Two linear actuators tip the hopper of a digging robot. Each is held at both ends by a pin that must come out by hand tools for service.

Measured from the inner face of one plate:

- Two aluminium plates, each 3.04 mm thick, stand 25.4 mm apart, with holes of 8.3 mm.
- Between them sits the actuator's eye, 24 mm wide, with a hole of 8.1 mm.
- The actuator pushes with up to 2,330 N and swings through part of a turn during each tip.
- One side is open for inserting the pin; neither end may stand out more than 8 mm from the plates.
- Dust, and washing down after a run.

Four a year.

A headed pin with a clip goes in from one side and needs only a screwdriver to remove. The shank is 7.95 mm, to slide through the 8.1 mm eye.

Bending decides the material. Each plate carries 1,165 N, and with the load spread over the eye's 24 mm the middle of the pin sees 1,165 N x 8.2 mm = 9.6 N m. On this diameter that is 194 MPa, too near the limit of plain stainless bar but comfortable for C45 steel. Shear is only 23 MPa.

The head is 12.5 mm across and 2.5 thick. The groove, 6 mm in diameter and 0.8 wide, takes a standard DIN 6799 clip and begins 32 mm from the head. The plates and their gap measure 31.5, so the joint has 0.5 mm of play and isn't pinched.

The pin is turned from bar and zinc plated 8 µm against rust.

The model, in FreeCAD:

```python
"""Clevis pin. z = 0 is under the head, on one plate's outer face, and the shank points to -z; that plate's inner face is at z = -3.04."""

import FreeCAD as App
import Part
from FreeCAD import Vector

GUSSET_T = 3.04
TUBE = 25.4
LEAD = 0.5


def half_section(*points):
    """Radius and height of a turned piece's corners."""
    corners = [Vector(r, 0, z) for r, z in points]
    return Part.Face(Part.makePolygon(corners + corners[:1]))


grip = TUBE + 2 * GUSSET_T + 0.5
start = -grip - 3
profile = half_section(
    (0, start),
    (7.95 / 2 - LEAD, start),
    (7.95 / 2, start + LEAD),
    (7.95 / 2, -grip - 0.8),
    (6 / 2, -grip - 0.8),  # groove for DIN 6799 6
    (6 / 2, -grip),
    (7.95 / 2, -grip),
    (7.95 / 2, 0),
    (12.5 / 2, 0),
    (12.5 / 2, 2.5 - LEAD),
    (12.5 / 2 - LEAD, 2.5),
    (0, 2.5),
)

result = profile.revolve(Vector(0, 0, 0), Vector(0, 0, 1), 360)
Part.show(result)
```
